A robot arm wears a cloth jacket. Halfway up one link, two jacket sections meet and must be tied to the link so that they neither slide down nor turn. This part goes round the link there.

Datum: the middle of the loop, x across the link, y through it.
- The link's metal lies within x = ±115.
- A hook-and-loop pad on its near face ends at y = 100. The part is sewn to the pad's loop half.
- The far face is at y = −21. Cables stand out from it to y = −55 and must not be squeezed.
- Both cloth sections are sewn to the part all round.
- Both sections open along one seam, which hook-and-loop tape closes. It crosses the part at x = 128, y = −71.
- The whole jacket weighs about 5 kg.
- It must open, so that it can be put round a standing arm.
- Abrasive dust; washed with the jacket.
- 120 a year.

The part carries at most some 50 N, so it only has to be flexible, washable and easy to sew. Webbing 20 mm wide and 1.5 mm thick does that. The width gives room for the seams of two cloth sections.

Inside, the loop measures 256 by 200 mm. That leaves 13 mm beside the metal in x. In y it lies on the pad at +100 and passes the cables at −100, with 45 mm to spare. A tight loop round the metal would squeeze them.

The corners have an inner radius of 25 mm, so the sewn cloth turns without a hard crease. The strip is cut flat, about 935 mm long, and laid round. The cloth is sewn to its outside, up to two ends that stand 6 mm apart at the jacket's seam. In this gap the end from the far side steps inward, and runs on 60 mm inside the other, free of the cloth.

The ends have to lie at the seam, or the jacket would not open: in the middle of the far side they would be some 147 mm round the loop from it, with cloth sewn across them, and the webbing would cross the seam uncut.

Hook-and-loop tape 20 mm wide fastens the lap. One half is sewn to the outside of the tail, the other to the inside of the end that is pressed onto it. Closed, the tape is 3 mm thick, so with the webbing the lap takes 4.5 of the 13 mm beside the metal and leaves 8.5. It has 12 cm², so 50 N pulls it with 4.2 N/cm² in shear; such tape holds 7 or more.

The model, in FreeCAD:

```python
"""Protective jacket strap. Its ends lap at the jacket's opening seam."""

import FreeCAD as App
import Part
from FreeCAD import Vector

STRAP = (256, 200)
STRAP_R = 25
STRAP_W = 20
STRAP_T = 1.5
STRAP_SEAM = -71  # y of the jacket's opening seam
STRAP_GAP = 6  # between the sewn ends; here the tail steps inward
STRAP_LAP = 60  # the tail runs on so far inside the other end, free of the cloth
STRAP_TAPE = 3  # room for the closed hook-and-loop tape, which is sewn on

LOOP_X = STRAP[0] / 2  # inner face of the loop
TAIL_X = LOOP_X - STRAP_TAPE - STRAP_T  # inner face of the tail
END_Y = (STRAP_SEAM - STRAP_GAP / 2, STRAP_SEAM + STRAP_GAP / 2)


def rounded_box(length, width, radius):
    box = Part.makeBox(length, width, STRAP_W, Vector(-length / 2, -width / 2, -STRAP_W / 2))
    return box.makeFillet(radius, [e for e in box.Edges if e.BoundBox.ZLength > STRAP_W / 2])


strap = rounded_box(*(size + 2 * STRAP_T for size in STRAP), STRAP_R + STRAP_T)
strap = strap.cut(rounded_box(*STRAP, STRAP_R))
strap = strap.cut(Part.makeBox(4 * STRAP_T, STRAP_GAP, STRAP_W,
                               Vector(LOOP_X - 2 * STRAP_T, END_Y[0], -STRAP_W / 2)))

points = [(LOOP_X + STRAP_T, END_Y[0]), (TAIL_X + STRAP_T, END_Y[1]), (TAIL_X + STRAP_T, END_Y[1] + STRAP_LAP),
          (TAIL_X, END_Y[1] + STRAP_LAP), (TAIL_X, END_Y[1]), (LOOP_X, END_Y[0])]  # the tail
wire = Part.makePolygon([Vector(x, y, -STRAP_W / 2) for x, y in points + points[:1]])
tail = Part.Face(wire).extrude(Vector(0, 0, STRAP_W))

result = strap.fuse(tail).removeSplitter()
Part.show(result)
```
